This gear takes a servo motor's torque down to the large gear that turns a robot. All heights are from the motor's flange face, along its shaft.
- Motor shaft: 35 mm diameter, ending at 60, with a 10 x 8 x 32 key and an M8 thread in its end. The motor's pilot stands 3 high.
- Mating gear: module 2.5, 88 teeth, 20 degrees, from 143 to 165; its axis is 140 mm away.
- A ball bearing, 50 x 72 x 12, supports the gear in the housing from 124 to 136. Its outer ring slides in a 72 mm bore.
- Motor and gear go in together, through that bore. The room ends at 171.
- Peak torque 49 N m, up to 3,620 rpm, in grease.
- The gear must come off the motor for repair.
- 400 a year.

The teeth sit about 94 mm beyond the end of the motor shaft, so this is a long sleeve with the teeth at its far end. A 140 mm centre distance with 88 teeth of module 2.5 leaves 24 teeth. They run from 141 to 167 and overlap the mate by 2 mm at each end.

Peak tooth force is 49 / 0.030 = 1.6 kN. The bearing takes it right beside the teeth, on a ground 50.01 mm journal. The 65 mm tip circle passes the 72 mm bore when the motor is fitted. Between journal and teeth, a 53.5 mm collar stops the bearing and lies just under the root circle, so the hob runs out freely.

A key carries the torque, and one M8 x 110 screw, its head sunk in the end, holds the sleeve on. The keyway stops at 49, 11 mm short of the bore's floor, where a slotting tool cannot run out in a plain bore. So the bore has a turned groove there, 43 mm in diameter, from 49 to 54. It clears the keyway's corners and leaves a 3 mm wall in the 49 mm hub, which is ample for 49 N m. 16MnCr5 is hobbed soft, case-hardened, then ground in the bore and on the journal.

CAD program (CadQuery, mm):

```python
"""Turn pinion."""

import math
import cadquery as cq

CLEARANCE = 9  # ISO 273
COUNTERBORE = 14.5
BEARING_BORE, BEARING_WIDTH = 50, 12  # ISO 15
LEAD_IN = 0.6
PRESS = 0.02  # twice the interference of a bearing on its journal
JOURNAL = BEARING_BORE + PRESS / 2


def polar(radius, angle):
    return radius * math.cos(math.radians(angle)), radius * math.sin(math.radians(angle))


# DIN 6885 parallel key
key_width, key_height, key_sunk = 10, 8, 5

# thin: what is taken off each tooth, which is half the backlash of its mesh
module, teeth, thin, gear_start, gear_end = 2.5, 24, 0.1, 141, 167
radius = module * teeth / 2
tip = radius + module
root = radius - 1.25 * module

# AC servo motor: flange face at z = 0, shaft toward +z
pilot = 3
shaft, shaft_end = 35, 60
end_thread = 8
key_top = shaft / 2 + key_height - key_sunk + 0.2
keyway_end = shaft_end - key_width - 1


def tooth_half_angle(r):
    involute = lambda angle: math.tan(angle) - angle
    pressure = math.radians(20)
    rolled = math.acos(min(1, radius * math.cos(pressure) / r))
    return math.degrees(math.pi / 2 / teeth - thin / 2 / radius + involute(pressure) - involute(rolled))


def tooth_gap():
    """The gap between two 20 degree involute teeth, the first of which is centred on +x."""
    low, top = radius * math.cos(math.radians(20)), tip + 0.3
    flank = [polar(r, tooth_half_angle(r)) for r in (low, (low + top) / 2, top)]
    foot = polar(root, tooth_half_angle(low))
    across = lambda p: polar(math.hypot(*p), 360 / teeth - math.degrees(math.atan2(p[1], p[0])))
    return (
        cq.Workplane("XY", origin=(0, 0, gear_start))
        .moveTo(*flank[0])
        .threePointArc(flank[1], flank[2])
        .lineTo(*across(flank[2]))
        .threePointArc(across(flank[1]), across(flank[0]))
        .lineTo(*across(foot))
        .lineTo(*foot)
        .close()
        .extrude(gear_end - gear_start)
    )


# A gear on a motor's shaft, keyed and kept by an end screw.
# It has a bearing beside its teeth, whose outer ring slides in its seat.
hub, screw, bearing_at = 49, 110, 124
mouth = pilot + 4
seat = shaft_end + screw - 2 * end_thread
collar = BEARING_BORE / 2 + 1.75
KEYWAY_RELIEF = (43, 5)  # diameter and width of the groove in which the slotting tool runs out

profile = [
    (hub / 2 - 1, mouth),
    (hub / 2, mouth + 1),
    (hub / 2, bearing_at - 1),
    (JOURNAL / 2, bearing_at),
    (JOURNAL / 2, bearing_at + BEARING_WIDTH),
    (collar, bearing_at + BEARING_WIDTH),
    (collar, gear_start),
    (tip - 0.5, gear_start),
    (tip, gear_start + 0.5),
    (tip, gear_end - 1),
    (tip - 1, gear_end),
    (COUNTERBORE / 2, gear_end),
    (COUNTERBORE / 2, seat),
    (CLEARANCE / 2, seat),
    (CLEARANCE / 2, shaft_end),
    (shaft / 2, shaft_end),
    (shaft / 2, mouth + LEAD_IN),
    (shaft / 2 + LEAD_IN, mouth),
]
part = cq.Workplane("XZ").polyline(profile).close().revolve(360, (0, 0, 0), (0, 1, 0))

gap = tooth_gap()
for k in range(teeth):
    part = part.cut(gap.rotate((0, 0, 0), (0, 0, 1), 360 * k / teeth))

keyway = cq.Workplane("XY", origin=(0, 0, mouth)).box(
    key_top, key_width, keyway_end - mouth, centered=(False, True, False)
)
part = part.cut(keyway)

d, width = KEYWAY_RELIEF
relief = cq.Workplane("XY", origin=(0, 0, keyway_end)).circle(d / 2).extrude(width)
part = part.cut(relief)

result = part
```
